Design the piece that closes a bearing housing on a lead screw and holds its two bearings in place. From the housing's outer face, a 62 mm bore goes in, with a 0.5 mm shim ring (50 × 62 mm) lying on the outer bearing's ring 2 mm below the face; a 45 mm lock nut turns with the screw and stands up to 6.5 mm out of the face, and a driving hub begins 23 mm out. The housing's flange is 125 mm across, with four 9 mm holes for M8 screws on a 104 mm circle; if the screw is driven against a jam it pushes outward with 9 kN, and 30 are needed a year.

The cover must reach 2 mm into the bore and press on the shim, so it has a spigot of 61.9 mm diameter and that length. The shim's thickness, chosen at assembly, then sets the bearings' end play, and the cover itself needs no fitting.

Its 52 mm bore passes the lock nut with 3.5 mm all round. The spigot's face, flat from 53 to 60.9 mm between its 0.5 mm lead-ins, still bears on about two thirds of the shim.

An outward push of 9 kN goes through the cover into four M8 screws, 2.3 kN each. A 10 mm thickness is stiff over the 21 mm from the spigot's edge to the screw circle. With 8 mm screw heads it stands 18 mm high, 5 mm short of the hub.

The outside matches the flange at 125 mm. It is turned from S235, then drilled with four 9 mm holes, so the same screws can pass through cover and housing.

The part in CadQuery (millimetres):

```python
"""Clamp cover."""

import cadquery as cq

CLEAR = {4: 4.5, 5: 5.5, 6: 6.6, 8: 9, 10: 11, 12: 13.5, 16: 17.5, 20: 22}

CLAMP_BEARING = (30, 62, 17.25)
CLAMP_COVER_T = 10
CLAMP_COVER_SPIGOT = 2
CLAMP_FLANGE_D = 125
CLAMP_HOUSING_SCREWS_PCD = 104
CLAMP_COVER_BORE = 52

lead = 0.5
spigot = CLAMP_BEARING[1] - 0.1

# Flange
result = (
    cq.Workplane("XY")
    .circle(CLAMP_FLANGE_D / 2)
    .extrude(CLAMP_COVER_T)
    .faces("|Z")
    .edges()
    .chamfer(lead)
)

# Spigot
result = (
    result.faces("<Z")
    .workplane()
    .circle(spigot / 2)
    .extrude(CLAMP_COVER_SPIGOT)
    .faces("<Z")
    .edges()
    .chamfer(lead)
)

# Bore
result = (
    result.faces(">Z")
    .workplane()
    .hole(CLAMP_COVER_BORE)
    .faces("<Z or >Z")
    .edges(cq.selectors.RadiusNthSelector(0))
    .chamfer(lead)
)

# Housing screws
result = (
    result.faces(">Z")
    .workplane()
    .polarArray(CLAMP_HOUSING_SCREWS_PCD / 2, 45, 360, 4)
    .hole(CLEAR[8])
)
```
